In a drone's three-axis camera mount, this piece hangs from the yaw motor and reaches back to the arm that holds the roll motor. Measure from the yaw axis and from a level 30.5 mm above the camera's centre. The motor's rotor, 22 mm across, has its face 5.2 mm above that level, with two M2 threads 2.5 mm deep, 7 mm to the left and right. The motor's fixed housing ends at 6.7 mm. Below, the camera's corners sweep up to 1.3 mm under the level. The roll arm's face is 40 mm behind the axis; a 1 mm deep, 5.55 mm high groove in it fits over this piece's end, and two M2 screws enter 4 mm either side of the middle, 2.75 mm up. Three 1.2 mm leads run from the motor's hollow shaft to that arm. The camera and roll parts weigh about 0.2 kg, doubled on landing. One per aircraft, 120 a year.

Only 8 mm of height lies between the turning camera and the motor's housing, so hub, beam and cable way share one flat piece, milled from 6061-T6.

The hub is 23.8 mm across and 6.3 mm high, 0.4 mm under the housing. A recess 1.1 mm deep centres the rotor. The M2 screw heads sink into the underside and leave 2.5 mm of metal under them, so that 5 mm screws fill the rotor's threads.

The beam is 14 mm wide and 5.5 mm thick, and ends at 41 mm, so its last millimetre sits in the roll arm's groove and squares it. The end has two tapped M2 holes, 6 mm deep.

A 4 x 4 mm channel under the beam holds the three leads side by side. Even with 4 N on a 40 mm lever, the two flanks beside it see only about 3 MPa.

CAD program (build123d, mm):

```python
"""Yaw arm. The hub under the yaw motor, and its beam to the roll arm; z = 0 is the underside."""

from build123d import *

BELLY_Z = 180
M2_CLEAR = 2.2
DAMPER_T = 1.9
LAMINATE = 2
LEAD_IN = 0.3
STANDOFF_H = 18
PITCH_Z = 103
PAYLOAD_Z = BELLY_Z - STANDOFF_H - LAMINATE
BALL_GAP = 6.5
UPPER_DAMPER_Z = PAYLOAD_Z - DAMPER_T
LOWER_DAMPER_Z = UPPER_DAMPER_Z - BALL_GAP - DAMPER_T
GM_D = 22
GM_L = 9
GM_PLATE = 2.5
GM_SCREW_R = 7
GM_SCREWS, PILOT = [(0, -GM_SCREW_R), (0, GM_SCREW_R)], 0.1
CAN_FLOOR = 2
YAW_ROTOR_Z = LOWER_DAMPER_Z - CAN_FLOOR - GM_L
HUB_D, HUB_PILOT, SWING = 23.8, 1.1, 30.5  # SWING: room round the crossing of the axes, where the head's corners sweep 29.2
CUP_DEPTH = 4
TAIL_W = 14
BAR_T = 5.5
TAIL_AT = SWING + BAR_T / 2
TAIL_KEY = 1
TAIL_SCREWS = [(TAIL_AT, -4), (TAIL_AT, 4)]
WAY_W = 4
WAY_DEPTH = 4
ARM_HOLE = 6.5
ROLL_ROTOR_Y = SWING + BAR_T - 1
ROLL_ARM_Y = ROLL_ROTOR_Y + GM_L - CUP_DEPTH
M2_HEAD_ROOM = 4.2
M2_DRILL = 1.6
M2_RUN_OUT = 0.7
TAIL_TAP = 6


def between(d, z0, z1, mode=Mode.ADD):
    """A cylinder along z, in the part that is being built."""
    with Locations((0, 0, (z0 + z1) / 2)):
        Cylinder(d / 2, abs(z1 - z0), mode=mode)


def seat(d, depth):
    """A round seat with a lead-in, down from the current places."""
    Hole(d / 2, depth)
    Cone(d / 2, d / 2 + LEAD_IN, LEAD_IN, align=(Align.CENTER, Align.CENTER, Align.MAX), mode=Mode.SUBTRACT)


def tapped_m2(depth):
    """A blind M2 hole down from the current places, with the tap drill's run-out."""
    Hole(1, depth)
    Hole(M2_DRILL / 2, depth + M2_RUN_OUT)


HUB_H = YAW_ROTOR_Z + HUB_PILOT - PITCH_Z - SWING
BEAM_L = ROLL_ARM_Y + TAIL_KEY
YAW_SCREWS = [(y, x) for x, y in GM_SCREWS]

with BuildPart() as arm:
    with BuildSketch() as plan:
        Circle(HUB_D / 2)
        Rectangle(TAIL_W, BEAM_L, align=(Align.CENTER, Align.MIN))
        fillet(plan.vertices().filter_by(lambda v: 0 < v.Y < HUB_D / 2 and abs(v.X) < TAIL_W), 4)
    extrude(amount=BAR_T)
    chamfer(arm.edges().group_by(Axis.Z)[0].filter_by(lambda e: e.center().Y < BEAM_L - 1), 1)
    between(HUB_D, BAR_T, HUB_H)
    with Locations((0, 0, HUB_H)):
        seat(GM_D + PILOT, HUB_PILOT)
    Hole(ARM_HOLE / 2)
    with Locations(*[Pos(x, y) * Rot(180, 0, 0) for x, y in YAW_SCREWS]):
        CounterBoreHole(M2_CLEAR / 2, M2_HEAD_ROOM / 2, HUB_H - HUB_PILOT - GM_PLATE)
    Box(WAY_W, BEAM_L, WAY_DEPTH, align=(Align.CENTER, Align.MIN, Align.MIN), mode=Mode.SUBTRACT)
    with Locations(*[Pos(x, BEAM_L, at - SWING) * Rot(-90, 0, 0) for at, x in TAIL_SCREWS]):
        tapped_m2(TAIL_TAP)

result = arm.part
```
